An air cylinder hangs by its front cover and swings as it works. Design its bracket. Datum: the flat steel face it bolts to, at the height of the swivel axis.

- The axis lies 42 mm out from the face.
- The cover is 57 mm wide. On each side a pivot screw runs in a collar bush, 18.05 mm outside and 4 mm long, whose 2.2 mm thick collar, 24 mm across, faces the cover. Leave about 0.3 mm of play a side.
- The face is 80 mm wide and runs from 24 mm below the axis to 42 mm above it. It has M6 threads at ±15 mm, heights -1 and 31.
- The cylinder pushes with 1,180 N, upward and up to 17° outward, and pulls back with 990 N. It swings through 10°.
- Dusty hall; 400 a year.

One sheet bent to a U gives both ears and the base. Cover, collars and play add up to 57 + 4.4 + 0.6 = 62 mm between the ears. The bushes' 4 mm length sets the sheet's thickness. It is S235, laser-cut, bent at 4 mm inside radius and zinc-plated.

The 18 mm holes are reamed through both ears after bending, since bending would spoil their line. Each ear is rounded to 14 mm about its hole, which leaves 5 mm of metal: 590 N on 40 mm² is 15 MPa.

The push tries to lift the base's lower end off the face. So the base runs up to 43 mm above the axis, well past the upper screws and 1 mm past the face's top edge. The lower pair then pulls on a lever of some 43 mm and sees about 700 N a screw. The ears slope from there to the axis, which saves weight.

The part in CadQuery (millimetres):

```python
"""Swivel bracket. Its base lies against the steel face on z = 0; X points up, and the swivel axis runs along Y at x = 0, z = 42."""

from math import asin, atan2, cos, degrees, dist, radians, sin
import cadquery as cq

CLEARANCE = {4: 4.5, 5: 5.5, 6: 6.6, 8: 9, 10: 11}


def polar(r, angle, about=(0, 0)):
    return (about[0] + r * cos(radians(angle)), about[1] + r * sin(radians(angle)))


def corners(x, y, about=(0, 0)):
    return [(about[0] + i * x, about[1] + j * y) for i, j in ((1, 1), (-1, 1), (-1, -1), (1, -1))]


FRAME_X = 237
CYLINDER_PAD_T = 8
TRUNNION = (287, 428)
SWIVEL_X = FRAME_X + CYLINDER_PAD_T
SWIVEL_IN, SWIVEL_T, SWIVEL_R, SWIVEL_EAR, SWIVEL_TOP, SWIVEL_HEEL = 62, 4, 4, 14, 43, 13
SWIVEL_REACH, SWIVEL_SCREWS = TRUNNION[0] - SWIVEL_X, corners(16, 15, (15, 0))
SWIVEL_BORE = 18


def swivel_ear(width):
    """The side view of the swivel bracket: x up the steel face, y out from it, the swivel axis at x = 0."""
    heel, centre = (SWIVEL_TOP, SWIVEL_HEEL), (0, SWIVEL_REACH)
    touch = degrees(atan2(heel[1] - centre[1], heel[0])) + 90 - degrees(asin(SWIVEL_EAR / dist(heel, centre)))
    return (
        cq.Workplane("XZ")
        .moveTo(-SWIVEL_EAR, 0)
        .lineTo(SWIVEL_TOP, 0)
        .lineTo(*heel)
        .lineTo(*polar(SWIVEL_EAR, touch, centre))
        .threePointArc((0, SWIVEL_REACH + SWIVEL_EAR), (-SWIVEL_EAR, SWIVEL_REACH))
        .close()
        .extrude(width / 2, both=True)
    )


wide, tall = SWIVEL_IN + 2 * SWIVEL_T, 2 * SWIVEL_REACH

inside = (
    cq.Workplane("XY")
    .box(2 * tall, SWIVEL_IN, tall, centered=(True, True, False))
    .edges("|X and <Z")
    .fillet(SWIVEL_R)
    .translate((0, 0, SWIVEL_T))
)
channel = (
    cq.Workplane("XY")
    .box(2 * tall, wide, tall, centered=(True, True, False))
    .edges("|X and <Z")
    .fillet(SWIVEL_R + SWIVEL_T)
    .cut(inside)
)

screws = cq.Workplane("XY").pushPoints(SWIVEL_SCREWS).circle(CLEARANCE[6] / 2).extrude(2 * SWIVEL_T, both=True)
bore = cq.Workplane("XZ", origin=(0, 0, SWIVEL_REACH)).circle(SWIVEL_BORE / 2).extrude(wide / 2, both=True)

result = swivel_ear(wide).intersect(channel).cut(screws).cut(bore)
```
